Swinging 50° anticlockwise about a fixed pivot, this part carries a car's belt pulley 56 mm away. Heights are from the engine's face, angles from the pulley's direction at rest. A 22 mm bushing with a 3 mm key fills the pivot from 21.5 to 59 mm; at 59 mm sits a 43 mm friction ring with six 3.6 mm studs, 2 mm long, on a 39 mm circle. An M10 bolt's head ends at 71.1 mm, and the belt's edge crosses at 73.5 mm. A 44 mm coil spring of 6 mm wire pushes its tang with 1.05 kN at −17° and 49.5 mm. The base's cup ends at 30 mm; its stops, 24 to 30 mm high and out to 30 mm radius, face −138° and −62° and take 60 N m from a half-inch square bar. A 17 × 40 × 12 mm bearing starts at 79 mm, carries 550 N and is clamped by an M8 bolt and nut; the pulley's hub reaches back to 77.2 mm. 200,000 a year.

Cup, crank, stop finger and tool lug make a shape that only casting gives cheaply at 200,000 a year, so it is die-cast in aluminium A380. Pivot bore, ring seat, stud holes and bearing stub are then cut in one set-up, which keeps pulley and pivot parallel.

The cup, with a wall of about 3 mm, covers the spring and starts 1.5 mm above the base. Its slot for the tang opens downward, along the draw. In front, a 45 mm recess holds the friction ring and sinks the bolt's head; the rim ends at 70 mm, under the belt.

A neck, 6.5 mm thick at the cup, leads to the stub. A disc behind the bearing clears the pulley's hub by 0.7 mm and keeps dirt off. The stub ends 0.5 mm short of the bearing's face, so the bolt clamps the ring. A hexagonal pocket grips the nut.

The finger is 26° wide and uses the 76° between the stops. The tool's square is in an ear 37 mm from the pivot, turned 10° away from the finger so that the die draws past it.

The part in build123d (millimetres):

```python
"""Arm."""

from math import asin, cos, degrees, radians, sin, tan
from build123d import *

DRAFT, CORE_DRAFT, LUG_DRAFT, POCKET_DRAFT = 0.75, 1, 3, 8
EDGE, ROOT, BOSS_ROOT, SEAM = 0.5, 1, 0.8, 0.15  # edge radius, inside radii, step at a parting line
CHAMFER, LEAD_IN = 0.3, 1
CUP_BORE_R, RIBS, RIB_W = 23, 6, 2.5
FACE_R = 25
BASE_H = 30
POCKET_CORNER = 2
SWING, STOP_ANGLE, FINGER_ARC, FINGER_BLEND = 50, -100, 26, 7  # swing, middle between the stops, the finger's width and its blend radius
STOP_EDGE = 1.5
FINGER_R, FINGER_TIP_Z, FINGER_SEAM_Z, FINGER_KNEE_Z, FINGER_SLOPE_Z, FINGER_FOOT_Z = 33, 25, 34, 40.5, 46, 52
FLUTE_R = 4  # cores the finger out
ARM_L = 56  # pivot to pulley, its true length
CUP_R, RIM_Z, TOP_Z, RIM_EDGE, TOP_EDGE = 26, 31.5, 70, 0.8, 2.3
TUBE_R, WEB_Z, DECK_Z, RUB_Z, RECESS_R = 13.7, 53.5, 55.5, 59, 22.5  # the recess sinks the mounting bolt's head below the belt
NECK_R, NOSE_R, NECK_BLEND, NECK_EDGE = 25.5, 11.5, 6.5, 1.5
NECK_Z, NOSE_Z, SLOPE_FROM, SLOPE_TO, SLOPE_BLEND = 62.5, 65, 38, 52, 20
BACK_Z, BACK_FOOT_R, BACK_KNEE_Z, BACK_BLEND = 69, 29, 70.5, 4
DISH_X, DISH_RIM, DISH_NOSE_R, DISH_CORNER = 30.5, 8, 10.2, 3.5
DISH_Z, DISH_DRAFT, DISH_BLEND = 65.7, 20, 0.7
DISC_R, DISC_Z, DISC_TOP_Z, DISC_EDGE, DISC_BLEND = 22.3, 74, 77.5, 3, 2.5
MARK_D, MARK_DEPTH, MARK_X, MARK_R, MARK_ANGLE = 4.5, 0.1, 38, 16.5, 43  # ejector pads
CORE_IN_R, CORE_OUT_R, CORE_ARC, CORE_Z = 13, 18.5, 90, 68.5
EAR_X, EAR_R, EAR_Z, EAR_BLEND, PAD_W = -37, 15, 54, 6, 36  # the fitter swings the arm back by this ear
EAR_ANGLE = -10  # away from the finger, so that the die under the ear draws past it
EAR_CORE_D, EAR_CORE_X, EAR_CORE_Y, EAR_CORE_Z = 4.5, -26.5, 9.5, 58
DRIVE_AF, DRIVE_CORNER = 12.9, 1.3  # takes an ISO 1174 square drive of 12.5 (1/2 in)
WIRE, TANG_ANGLE, TANG_Z = 6, -17, 49.5
SLOT_W, SLOT_MOUTH, SLOT_CORNER = 6.7, 8.6, 2.5
ANCHOR_ANGLE = -190
ANCHOR_Z = 8.5
COIL_R = 19
FULL_TURNS = 6
BEND_R = 8
HOOK = degrees(asin(BEND_R / (COIL_R + BEND_R)))  # from the coil's end to its tang
LEG_R = (COIL_R + BEND_R) * cos(radians(HOOK))
WRAP = 360 * FULL_TURNS + TANG_ANGLE - ANCHOR_ANGLE - 2 * HOOK
PITCH = (TANG_Z - ANCHOR_Z) * 360 / WRAP
SADDLE_R, SADDLE_ANGLE, SADDLE_ARC, SADDLE_H = 15.6, 90, 70, 6  # fits the bore of the fully wound coil
REST_ANGLES, REST_GAP = (180 + TANG_ANGLE, 300 + TANG_ANGLE), 0.2  # from the tang; in the arm they stand on webs
COLLAR_Z = 20
BUSH_R = 11
FLANGE_T = 1.5
KEY_W = 3
KEY_H = 2.5
KEYWAY_W = 3.6
TUBE_Z = COLLAR_Z + FLANGE_T
RING_R = 19.5
STUD_D = 3.5
STUD_HOLE_DEPTH = 2.5
DRILL_POINT = 140
STUD_TIP_Z = RUB_Z - STUD_HOLE_DEPTH - STUD_D / 2 / tan(radians(DRILL_POINT / 2))
PULLEY_R = 38
PULLEY_T = 1.8
BEARING_BORE = 17
BEARING_W = 12
BEARING_Z = 79
STUB_D, STUB_Z = BEARING_BORE - 0.015, BEARING_Z + BEARING_W - 0.5  # 17 g7, short so that the bolt clamps the ring
SHOULDER_R, STUB_ROOT = 11.5, 0.2
DRAWN_R = 19.8
LIP_BEND = 1
LIP_GAP = 0.7
WELL_Z = BEARING_Z - PULLEY_T - LIP_GAP
BOLT_HOLE_D = 8.5
HEX_AF, NUT_H, NUT_SEAT_Z = 13, 6.8, 73.3  # ISO 4032 M8
NUT_POCKET_AF, NUT_GRIP, NUT_PAD_D, NUT_PAD_DEPTH = 14.1, 0.1, 17.5, 0.3
AT_TANG = Pos(Z=TANG_Z) * Rot(Z=TANG_ANGLE)
AT_PULLEY = Pos(ARM_L, 0)
PULLEY_AXIS = Axis.Z.located(AT_PULLEY)


def lean(height, angle=DRAFT):
    return height * tan(radians(angle))


def polar(radius, angle):
    return radius * cos(radians(angle)), radius * sin(radians(angle))


def section(*corners):
    """A half section about Z. Corners are (r, z), or (r, z, radius) where they are rounded."""
    with BuildSketch(Plane.XZ) as half:
        Polygon(*[corner[:2] for corner in corners], align=None)
        for r, z, *radius in corners:
            if radius:
                fillet(half.vertices().sort_by_distance((r, z))[0], *radius)
    return half.sketch


def sector(inner, outer, middle, arc, corner):
    with BuildSketch() as ring:
        Circle(outer)
        Circle(inner, mode=Mode.SUBTRACT)
        Polygon((0, 0), *[polar(2 * outer, middle + side * arc / 2) for side in (-1, 0, 1)], align=None, mode=Mode.INTERSECT)
        fillet(ring.vertices(), corner)
    return ring.sketch


def teardrop(big, small):
    """The outline from a circle on the pivot round one on the pulley's axis."""
    touch = 90 - degrees(asin((big - small) / ARM_L))
    (x0, y0), (x1, y1) = polar(big, touch), polar(small, touch)
    with BuildSketch() as outline:
        with BuildLine():
            flanks = Polyline((ARM_L + x1, y1), (x0, y0), (x0, -y0), (ARM_L + x1, -y1))
            ThreePointArc(flanks @ 1, (ARM_L + small, 0), flanks @ 0)
        make_face()
    return outline.sketch


def drafted(outline, start, end, angle, blend=0):
    """Each face of the outline extruded from z = start to end, narrowing by the draft angle, its far edges rounded."""
    prisms, plane, up = [], Plane.XY.offset(start), end > start
    for face in outline.faces():
        with BuildPart() as prism:
            extrude(plane * face, end - start, dir=(0, 0, 1))
            draft(prism.faces().filter_by(Plane.XY, reverse=True), plane, angle if up else -angle)
            if blend:
                fillet(prism.edges().group_by(Axis.Z)[-1 if up else 0], blend)
        prisms.append(prism.solid())
    return Part(prisms)


def tang_slot(depth, angle):
    """The slot for a tang that lies along X, open toward -Z. The tang hooks round its curved wall."""
    flare = lean(depth, angle)
    with BuildSketch() as mouth, Locations((LEG_R, SLOT_W - WIRE / 2 + flare)):
        Rectangle(BEND_R + EDGE + 2 * flare, SLOT_W + WIRE / 2 + 2 * flare, align=(Align.CENTER, Align.MAX))
    with BuildPart() as slot:
        add(drafted(mouth, -depth, WIRE / 2, angle))
        with Locations(Pos(LEG_R, -BEND_R) * Rot(X=-angle)):
            Cylinder(BEND_R - WIRE / 2, 3 * depth, mode=Mode.SUBTRACT)
        fillet(slot.edges().group_by(Axis.Z)[-1].sort_by(Axis.X)[1:3], SLOT_CORNER)
    return slot.part


def coil_seat(tang, floor, webs):
    """Carries the end coil behind a tang: a saddle inside it takes the tang's reaction, and two rests follow its helix."""
    # They stand on the cup's floor and webs, so far behind the tang
    saddle = sector(BUSH_R + 1, SADDLE_R + lean(floor, CORE_DRAFT), -SADDLE_ANGLE, SADDLE_ARC, STOP_EDGE)
    seat = [tang * drafted(saddle, floor, -SADDLE_H, CORE_DRAFT, ROOT)]
    for angle in REST_ANGLES:
        with BuildSketch() as rest, PolarLocations((TUBE_R + CUP_BORE_R) / 2, 1, -angle):
            Rectangle(2 * WIRE, RIB_W)
        seat.append(tang * drafted(rest, webs, WIRE / 2 + REST_GAP - PITCH * (angle - HOOK) / 360, LUG_DRAFT, EDGE))
    return seat


def neck():
    """The crank from the arm's cup to the disc behind the pulley."""
    wall, reach = CUP_R + lean(WEB_Z - RIM_Z), ARM_L + PULLEY_R
    underside = section((wall, TANG_Z), (reach, TANG_Z), (reach, NOSE_Z), (SLOPE_TO, NOSE_Z, SLOPE_BLEND),
                        (SLOPE_FROM, NECK_Z, SLOPE_BLEND), (wall, NECK_Z, NECK_BLEND))
    back = section((0, DISC_TOP_Z), (DISC_R - SEAM, DISC_TOP_Z, CHAMFER), (DISC_R + EDGE, BACK_KNEE_Z, BACK_BLEND),
                   (BACK_FOOT_R, BACK_Z, BACK_BLEND), (reach, BACK_Z), (reach, STUB_Z), (0, STUB_Z))
    with BuildSketch() as dish:
        add(teardrop(NECK_R - DISH_RIM, DISH_NOSE_R))
        split(bisect_by=Plane.YZ.offset(DISH_X))
        fillet(dish.vertices().group_by(Axis.X)[0], DISH_CORNER)
    with BuildPart() as crank:
        add(drafted(teardrop(NECK_R, NOSE_R), BEARING_Z, WEB_Z + 1, DRAFT))
        revolve(underside.rotate(Axis.Z, 180), mode=Mode.SUBTRACT)
        fillet(crank.edges().sort_by_distance((ARM_L + NOSE_R, 0, NOSE_Z))[0], NECK_EDGE)
        add(drafted(dish, NECK_Z - EDGE, DISH_Z, DISH_DRAFT, DISH_BLEND), mode=Mode.SUBTRACT)
        fillet(crank.edges().sort_by_distance((DISH_X, 0, NECK_Z))[0], DISH_BLEND)
        revolve(AT_PULLEY * section((0, DISC_Z), (DISC_R, DISC_Z, DISC_EDGE), (DISC_R, BEARING_Z), (0, BEARING_Z)), PULLEY_AXIS)
        fillet(crank.edges().sort_by_distance((ARM_L + NOSE_R, 1, DISC_Z))[0], DISC_BLEND)
        revolve(AT_PULLEY * back, PULLEY_AXIS, mode=Mode.SUBTRACT)
        fillet([crank.edges().sort_by_distance((NECK_R, y, BACK_Z))[0] for y in (NECK_R, -NECK_R)], ROOT)
    return crank.part


def finger():
    middle = STOP_ANGLE - SWING / 2
    with BuildSketch() as flute, Locations(polar(FINGER_R, middle)):
        Circle(FLUTE_R)
    tip, stem = [sector(inner, FINGER_R, middle, FINGER_ARC, ROOT) - flute.sketch for inner in (FACE_R + EDGE, CUP_BORE_R)]
    ramp = section((0, RIM_Z), (FINGER_R + 1, RIM_Z), (FINGER_R + 1, FINGER_KNEE_Z - 1), (CUP_R + 1, FINGER_SLOPE_Z, FINGER_BLEND),
                   (FACE_R, FINGER_FOOT_Z), (0, FINGER_FOOT_Z))
    with BuildSketch() as root:
        Circle(CUP_R - RIM_EDGE)
        add(stem)
        fillet(root.vertices().sort_by_distance(polar(FACE_R / 4, middle))[:2], FINGER_BLEND)
    with BuildPart() as lug:
        add(drafted(offset(root.sketch, SEAM, mode=Mode.PRIVATE), FINGER_SEAM_Z, FINGER_FOOT_Z, CORE_DRAFT))
        revolve(ramp, mode=Mode.INTERSECT)
        add([drafted(root, FINGER_SEAM_Z, RIM_Z, LUG_DRAFT), drafted(tip, FINGER_SEAM_Z, FINGER_TIP_Z, LUG_DRAFT, EDGE)])
    return lug.part


def ear():
    """The lug for the fitter's bar, opposite the pulley."""
    with BuildSketch() as outline:
        Circle(FACE_R)
        SlotCenterPoint((EAR_X / 2, 0), (0, 0), 2 * EAR_R)
        fillet(outline.vertices().filter_by_position(Axis.X, -FACE_R, 0), EAR_BLEND)
    with BuildSketch() as drive, Locations((EAR_X, 0)):
        mouth = DRIVE_AF + 2 * lean(TOP_Z - EAR_Z)
        RectangleRounded(mouth, mouth, DRIVE_CORNER)
    with BuildSketch() as cores, Locations((EAR_CORE_X, EAR_CORE_Y), (EAR_CORE_X, -EAR_CORE_Y)):
        Circle(EAR_CORE_D / 2)
    with BuildPart() as lug:
        add(drafted(outline, EAR_Z, TOP_Z, CORE_DRAFT, TOP_EDGE))
        add([drafted(drive, TOP_Z, EAR_Z, DRAFT), drafted(cores, TOP_Z, EAR_CORE_Z, LUG_DRAFT, ROOT)], mode=Mode.SUBTRACT)
    return Rot(Z=EAR_ANGLE) * lug.part


def under_ear():
    """The room that the lower die half takes to form the ear's underside."""
    with BuildSketch() as footprint, Locations((EAR_X, 0)):
        Rectangle(3 * EAR_R, PAD_W)
    return Rot(Z=EAR_ANGLE) * drafted(footprint, BASE_H, EAR_Z, LUG_DRAFT)


def keyway():
    with BuildSketch() as notch, Locations((TUBE_R, 0)):
        Rectangle(2 * KEY_W, KEYWAY_W)
    return drafted(notch, COLLAR_Z, TUBE_Z + KEY_H + EDGE, LUG_DRAFT, EDGE)


def disc_core():
    return sector(CORE_IN_R, CORE_OUT_R, 180, CORE_ARC, POCKET_CORNER)


def hexagon(height, across=HEX_AF):
    face, corner = HEX_AF / 2 - EDGE, HEX_AF / 2 + 1.2
    with BuildPart() as blank:
        with BuildSketch():
            RegularPolygon(across / 2, 6, major_radius=False, rotation=30)
        extrude(amount=height)
        revolve(section((0, 0), (face, 0), (corner, LEAD_IN), (corner, height - LEAD_IN), (face, height), (0, height)), mode=Mode.INTERSECT)
    return blank.part


rim, tube_root, stub = CUP_R + 0.05, TUBE_R + lean(WEB_Z - TUBE_Z), STUB_D / 2
with BuildSketch() as far_side:
    SlotCenterPoint((CUP_R, 0), (0, 0), 2 * CUP_R)
with BuildSketch() as cells:
    Circle(RECESS_R)
    Circle(tube_root + SEAM, mode=Mode.SUBTRACT)
    with PolarLocations(COIL_R, RIBS):
        Rectangle(COIL_R, RIB_W, mode=Mode.SUBTRACT)
    fillet(cells.vertices(), POCKET_CORNER)
with BuildSketch() as nut_pocket:
    RegularPolygon(NUT_POCKET_AF / 2, 6, major_radius=False, rotation=30)
with BuildPart() as stud_hole:
    revolve(section((0, STUD_TIP_Z), (STUD_D / 2, RUB_Z - STUD_HOLE_DEPTH), (STUD_D / 2, RUB_Z), (0, RUB_Z)))
with BuildPart() as arm:
    # Cup: it widens under the neck and the ear and narrows elsewhere, as two die halves draw off it
    revolve(section((0, RIM_Z), (rim, RIM_Z, RIM_EDGE), (rim + lean(TOP_Z - RIM_Z), TOP_Z, TOP_EDGE), (0, TOP_Z)).rotate(Axis.Z, 180))
    add(drafted(far_side, BASE_H, TOP_Z, DRAFT, TOP_EDGE) + under_ear(), mode=Mode.INTERSECT)
    add([neck(), finger(), ear()])
    # Spring chamber with webs under its deck, pivot tube and damper recess
    revolve(section((0, RIM_Z), (CUP_BORE_R, RIM_Z), (CUP_BORE_R - lean(WEB_Z - RIM_Z, CORE_DRAFT), WEB_Z), (0, WEB_Z)),
            mode=Mode.SUBTRACT)
    revolve(section((0, TUBE_Z), (TUBE_R, TUBE_Z), (tube_root, WEB_Z), (0, WEB_Z)))
    add([drafted(cells, WEB_Z, DECK_Z, LUG_DRAFT, ROOT), keyway()], mode=Mode.SUBTRACT)
    add(coil_seat(AT_TANG, DECK_Z - TANG_Z, WEB_Z - TANG_Z))
    fillet(arm.edges(Select.NEW).filter_by_position(Axis.Y, -RIB_W, CUP_R), EDGE)
    revolve(section((0, TUBE_Z), (BUSH_R + EDGE, TUBE_Z), (BUSH_R, TUBE_Z + EDGE), (BUSH_R, RUB_Z),
                    (RECESS_R, RUB_Z, EDGE), (RECESS_R + lean(TOP_Z - RUB_Z, LUG_DRAFT), TOP_Z), (0, TOP_Z)), mode=Mode.SUBTRACT)
    with PolarLocations(RING_R, RIBS):
        add(stud_hole.part, mode=Mode.SUBTRACT)
    # Slot
    add(AT_TANG * tang_slot(TANG_Z - BASE_H, DRAFT), mode=Mode.SUBTRACT)
    with BuildSketch(Plane(Rot(Z=TANG_ANGLE) * Plane.YZ.offset(COIL_R).location)), Locations(((SLOT_W - WIRE) / 2, RIM_Z)):
        Trapezoid(SLOT_MOUTH, SLOT_CORNER, 45, align=(Align.CENTER, Align.MIN))
    extrude(amount=FINGER_R - COIL_R, mode=Mode.SUBTRACT)
    # The nut's pocket grips its flats and seats its whole end, chamfer included; round it the marks of core pin and ejectors
    with Locations(AT_PULLEY):
        add([drafted(nut_pocket, NOSE_Z, NUT_SEAT_Z - LEAD_IN, POCKET_DRAFT), Pos(Z=NUT_SEAT_Z - NUT_H) * hexagon(NUT_H, HEX_AF - NUT_GRIP)],
            mode=Mode.SUBTRACT)
    with Locations((ARM_L, 0, DISH_Z)):
        Cylinder(NUT_PAD_D / 2, 2 * NUT_PAD_DEPTH, mode=Mode.SUBTRACT)
    x, y = polar(MARK_R, MARK_ANGLE)
    with Locations((MARK_X, 0, DISH_Z), (ARM_L + x, y, DISC_Z), (ARM_L + x, -y, DISC_Z)):
        Cylinder(MARK_D / 2, 2 * MARK_DEPTH, mode=Mode.SUBTRACT)
    # Well for the pulley's lip and core in the disc's back, stub for the 6203 bearing and bolt hole
    well = DRAWN_R + PULLEY_T + LIP_GAP
    revolve(AT_PULLEY * section((0, WELL_Z), (well, WELL_Z, LIP_BEND + PULLEY_T + LIP_GAP), (well, STUB_Z), (0, STUB_Z)), PULLEY_AXIS,
            mode=Mode.SUBTRACT)
    add(AT_PULLEY * drafted(disc_core(), DISC_TOP_Z, CORE_Z, LUG_DRAFT, ROOT), mode=Mode.SUBTRACT)
    revolve(AT_PULLEY * section((0, WELL_Z), (SHOULDER_R + EDGE, WELL_Z), (SHOULDER_R, BEARING_Z), (stub, BEARING_Z, STUB_ROOT),
                                (stub, STUB_Z - EDGE), (stub - EDGE, STUB_Z), (0, STUB_Z)), PULLEY_AXIS)
    fillet(arm.edges().sort_by_distance((ARM_L, SHOULDER_R, WELL_Z))[0], BOSS_ROOT)
    with Locations(AT_PULLEY):
        Hole(BOLT_HOLE_D / 2)

result = arm.part
```
